Each end of a radio housing on a mine robot needs closing, watertight and for good. That makes 10 pieces a year.

The housing is a U-shaped channel of 3 mm aluminium 5052, open at the top: 75 mm wide outside, 80 mm high, with 6 mm outer radii at its two lower bends. Take the middle of its underside as datum.

The housing stands on the robot's deck, and a flat guard is bolted against one of its side walls. A cover goes over the top, with a 4 mm thick skirt that hangs 1 mm clear of each end. Its foam seal lies on the upper edges of channel and ends alike. Two M4 shoulder screws per end hold the skirt, 18 mm to each side of the middle and 68 mm up; their threads are 6 mm long. An emergency stop button sits on the cover. It is off the middle, so a hard slap of 200 N can put 90 N on one screw.

To be tight for good, the end is welded on, so it needs an alloy that welds well; the channel's own, 5052, does. It is a flat laser-cut blank, 75 x 80 mm, whose lower corners have the channel's 6 mm radius. The outlines then match, and the weld can be ground flush for the deck and the guard to lie against.

I make it 4 mm thick, one more than the channel, for the sake of the threads. M4 gets 5.7 turns, and the screw needs no nut inside. The middle of the skirt is 3 mm off the end's face, so it pushes on the screw 5 mm from the middle of the thread. At 90 N the peak pressure in the hole is 90 / (4 x 4) + 6 x 90 x 5 / (4 x 4 x 4) = 48 MPa, with no help counted from the screw's shoulder. Near a weld 5052 goes soft and yields at about 65 MPa, so the thread holds.

Both holes open into the housing below the foam seal. The screws therefore go in with thread lock, which also seals the threads, and get it afresh whenever the cover has been off.

The upper edge is straight and level with the channel's walls, so the foam meets one continuous rim. Both ends are the same piece, since the outline is symmetrical. Coating follows the welding.

CAD program (FreeCAD, mm):

```python
"""Box end. Welded tight against an end of the radio box, and ground flush. Drawn lying flat: the height above the channel's underside runs along the Y axis, and z = 0 is the face on the channel"""

import FreeCAD as App
import Part
from FreeCAD import Vector

SHEET = 3
THICK = 4
BOX = (266, 75, 88)
BOX_COVER_SCREWS = (36, 68)
BOX_FOAM_SET = 4
BOX_COVER_T = 4
BOX_TOP = BOX[2] - BOX_COVER_T - BOX_FOAM_SET

y = BOX[1] / 2
end = Part.makeBox(2 * y, BOX_TOP, THICK, Vector(-y, 0, 0))
corners = [e for e in end.Edges if e.BoundBox.YMax < 0.01 and abs(e.CenterOfMass.z - THICK / 2) < 0.01]
end = end.makeFillet(2 * SHEET, corners)
for x in (-BOX_COVER_SCREWS[0] / 2, BOX_COVER_SCREWS[0] / 2):
    end = end.cut(Part.makeCylinder(4 / 2, THICK + 2, Vector(x, BOX_COVER_SCREWS[1], -1)))

result = end
Part.show(result)
```
